We need a fixed axle for the idler wheel of a rubber track. Take the outer face of the side beam as zero, positive outward.

The beam is 8 mm thick and has a 4.3 mm wide slot, along which the axle slides to tension the track. Behind the beam come a 0.8 mm washer and an M4 locknut 5 mm high.

The wheel runs on two bearings with 4 mm bores. Their inner rings, 5.2 mm across, have their outer faces at 12.4 and 21.6 mm. Nothing fixed may touch the outer rings. A collar 6.6 mm long follows the outer bearing, and its M3 set screw sits at 25.2 mm. The track's edge is at 32 mm, and the axle should stay inside it.

With the drive stalled, the track pulls with 40 N at 17 mm. Someone must hold the axle still while tightening the nut, with the wheel in place. The setting is dry sand; make 20 a year.

The axle is a cantilever that must clamp anywhere along a slot. It is turned from 8 mm stainless 303 bar, so the full bar diameter forms the shoulder on the beam and, inside its chamfer, overlaps the slot by 1.55 mm on each side.

A 4 mm stud, 15 mm long, passes beam, washer and nut, which take 13.8 mm. Only its last 8.5 mm are threaded, so the root, which takes the most bending while the nut is tight, keeps its full 4 mm: 40 N × 17 mm / 6.28 mm³ = 108 MPa, about half the steel's yield. The thread must not run up to the shoulder: its 3.14 mm core would see 40 N × 17 mm / 3.04 mm³ = 224 MPa there, about the yield itself.

Outward, a step of 5.1 mm diameter and 0.6 mm length touches only the bearing's inner ring. The journal is 3.99 mm, so the bearings slide on by hand. It ends at 28.8 mm, just past the collar, and has a flat over its last 6 mm for the set screw.

Two flats, 7 mm apart and 5 mm long, are milled on the thick part just inside the wheel. A thin spanner holds the axle there while the nut is turned.

The part in FreeCAD (millimetres):

```python
"""Idler axle. z = 0 bears on the side beam; the stud ends in an M4 thread."""

import FreeCAD as App
import Part
from FreeCAD import Vector

M4 = 4
BEAM_T = 8
EDGE_BREAK = 0.3
WHEEL_W = 8
TRACK_X = 73
WHEEL_IN = TRACK_X - WHEEL_W / 2
FRAME_IN = 48
FRAME_OUT = FRAME_IN + BEAM_T
HEX_AF = 7
SHAFT_FLAT = 1.5
BEARING_FLANGE = 0.6
AXLE_D = 8
AXLE_STUD = 15
ABUT_D = 5.1
ABUT_L = 0.6
JOURNAL_D = 3.99
JOURNAL_L = 16.4
AXLE_FLAT_L = 6
SPANNER_L = 5  # flats that hold the axle while its nut is tightened
AXLE_BODY = WHEEL_IN - BEARING_FLANGE - FRAME_OUT


def both(*points):
    """The points and their mirror images across x = 0."""
    return [(side * x, *rest) for x, *rest in points for side in (-1, 1)]


def turned(profile):
    """A solid of revolution about z from corners (radius, z)."""
    points = [Vector(r, 0, z) for r, z in profile]
    face = Part.Face(Part.makePolygon(points + points[:1]))
    return face.revolve(Vector(0, 0, 0), Vector(0, 0, 1), 360)


c, step, end = EDGE_BREAK, AXLE_BODY - ABUT_L, AXLE_BODY + JOURNAL_L
body = turned([(0, -AXLE_STUD), (M4 / 2 - 0.5, -AXLE_STUD), (M4 / 2, 0.5 - AXLE_STUD), (M4 / 2, 0), (AXLE_D / 2 - c, 0), (AXLE_D / 2, c), (AXLE_D / 2, step - c),
               (AXLE_D / 2 - c, step), (ABUT_D / 2, step), (ABUT_D / 2, AXLE_BODY), (JOURNAL_D / 2, AXLE_BODY), (JOURNAL_D / 2, end - c), (JOURNAL_D / 2 - c, end), (0, end)])
body = body.cut(Part.makeBox(AXLE_D, AXLE_D, AXLE_FLAT_L, Vector(SHAFT_FLAT, -AXLE_D / 2, end - AXLE_FLAT_L)))
for x, y, z in both(((HEX_AF + AXLE_D) / 2, 0, step)):
    body = body.cut(Part.makeBox(AXLE_D, AXLE_D, SPANNER_L, Vector(x - AXLE_D / 2, y - AXLE_D / 2, z - SPANNER_L)))

result = body
Part.show(result)
```
